Please design the left inner wall of a robot cell's cabinet. It carries three drawers and one side of a steel deck with a robot arm on it. Measure x leftward from the cell's centre, y back from the cabinet front, z from the floor.

- Below: a sill, top at z 140, x 660 to 770.
- Above: the deck's underside, z 899.5 at the front, rising 10° rearward.
- Inner face at x 660: drawer runners, M6 screws at y 80, 340 and 600, at z 215, 427 and 639.
- Outside: a skin with its inner face at x 768.
- Rear, y 1,200: a door, M5 screws at x 715, z 220, 630 and 1,040.
- A sensor cable comes through at y 765, z 217 (40 mm grommet) and leaves forward at x 724, z 217 (44 × 32 oval grommet).
- Front leg: two upright hook slots, x 676 to 683, at z 240 to 300 and 785 to 825, and four 9 mm holes at x 722, z 349, 540, 643 and 847.

An open drawer puts 1,250 N on this wall, centred 160 mm ahead of the front. Indoors, coolant about. 150 a year.

One sheet can be wall, front leg and rear door frame at once, so I fold a channel from 4 mm S235, laser-cut and then welded into the carcass. Its 108 mm flanges fill the space from the runners to the outer skin.

The open drawer decides the thickness. About the middle screw it turns with 1,250 × 0.5 = 625 N m. Over 520 mm between the end screws that is 1,200 N, plus a third of the weight: about 1,600 N on the front one. On a 9.1 mm rivet-nut hole in 4 mm sheet this is 44 MPa.

Rivet nuts take the runner and door screws, because the backs are closed off once the skin is on. The top edge follows the deck's 10°, with short level lands at front and rear so that both flanges end square. The cable gets a round hole in the web and an oval one in the leg. The leg also has two slots and four 9 mm holes.

The model, in CadQuery:

```python
"""Left wall. The model's x runs rightward, so the brief's x is negative here: the right wall is drawn first, then mirrored."""

import math
import cadquery as cq

RIVET_NUT_HOLE = {5: 7.1, 6: 9.1, 8: 11.1}
HALF_W = 770
DEPTH = 1200
SKIN_T = 2
WALL_T = 4
SKIN_X = HALF_W - SKIN_T
WALL_X = 660
SILL_Z = (120, 140)
SILL_X = (WALL_X + HALF_W) / 2
SLOPE, DECK_Z, DECK_T = 10, 930, 30
BULKHEAD_Y = 720
DRAWER_Z = 677
DRAWER_PITCH = 212
RUNNER_Z = -38
LEG_HOLE_Z = 217
LEG_SLOT, LEG_SLOT_X, WALL_HOLE_Y = (44, 32), 724, BULKHEAD_Y + 45
LEG_HOOK_X, LEG_HOOKS_Z = (676, 683), ((240, 300), (785, 825))
RUNNER_BOLTS_Y = (80, 340, 600)
DOOR_BOLTS_Z = (220, 630, 1040)


def deck_height(y, below=0):
    """The height of the sloping deck's top at y, or of a plane that far beneath it."""
    return DECK_Z + y * math.tan(math.radians(SLOPE)) - below / math.cos(math.radians(SLOPE))


def leg_opening(x, z, width, height, radius):
    """A cutter for a rounded rectangular opening in the front flange, centred on (x, z)."""
    return (
        cq.Workplane("XZ")
        .center(x, z)
        .rect(width, height)
        .extrude(-WALL_T)
        .edges("|Y")
        .fillet(radius)
    )


def make_right_wall():
    """The wall that carries the runners; its front flange is the leg."""
    land = 3 * WALL_T
    front, rear = deck_height(0, DECK_T), deck_height(DEPTH - land, DECK_T)
    height = rear - SILL_Z[1]

    # bent sheet, with an inner radius of WALL_T
    inside = (
        cq.Workplane("XY", origin=(WALL_X + WALL_T, WALL_T, SILL_Z[1]))
        .box(SKIN_X - WALL_X - WALL_T, DEPTH - 2 * WALL_T, height, centered=False)
        .edges("|Z and <X")
        .fillet(WALL_T)
    )
    wall = (
        cq.Workplane("XY", origin=(WALL_X, 0, SILL_Z[1]))
        .box(SKIN_X - WALL_X, DEPTH, height, centered=False)
        .edges("|Z and <X")
        .fillet(2 * WALL_T)
        .cut(inside)
    )

    # sloping top, under the deck
    above = (
        cq.Workplane("YZ", origin=(WALL_X, 0, 0))
        .polyline([
            (0, front),
            (land, front),
            (2 * land, deck_height(2 * land, DECK_T)),
            (DEPTH - land, rear),
            (0, rear),
        ])
        .close()
        .extrude(SKIN_X - WALL_X)
    )
    wall = wall.cut(above)

    # front flange
    leg_holes = (
        cq.Workplane("XZ")
        .pushPoints([(722, z) for z in (349, 540, 643, 847)])
        .circle(9 / 2)
        .extrude(-WALL_T)
    )
    wall = wall.cut(leg_holes)
    for low, high in LEG_HOOKS_Z:
        wall = wall.cut(
            leg_opening(sum(LEG_HOOK_X) / 2, (low + high) / 2, LEG_HOOK_X[1] - LEG_HOOK_X[0], high - low, 3)
        )
    wall = wall.cut(leg_opening(LEG_SLOT_X, LEG_HOLE_Z, *LEG_SLOT, 15))

    cable_way = (
        cq.Workplane("YZ", origin=(WALL_X, 0, 0))
        .center(WALL_HOLE_Y, LEG_HOLE_Z)
        .circle(40 / 2)
        .extrude(WALL_T)
    )
    # rivet nuts for the door and the runners
    door_holes = (
        cq.Workplane("XZ", origin=(0, DEPTH, 0))
        .pushPoints([(SILL_X, z) for z in DOOR_BOLTS_Z])
        .circle(RIVET_NUT_HOLE[5] / 2)
        .extrude(WALL_T)
    )
    runner_holes = (
        cq.Workplane("YZ", origin=(WALL_X, 0, 0))
        .pushPoints([(y, DRAWER_Z - k * DRAWER_PITCH + RUNNER_Z) for k in range(3) for y in RUNNER_BOLTS_Y])
        .circle(RIVET_NUT_HOLE[6] / 2)
        .extrude(WALL_T)
    )
    return wall.cut(cable_way).cut(door_holes).cut(runner_holes)


piece = make_right_wall()

result = piece.mirror("YZ")
```
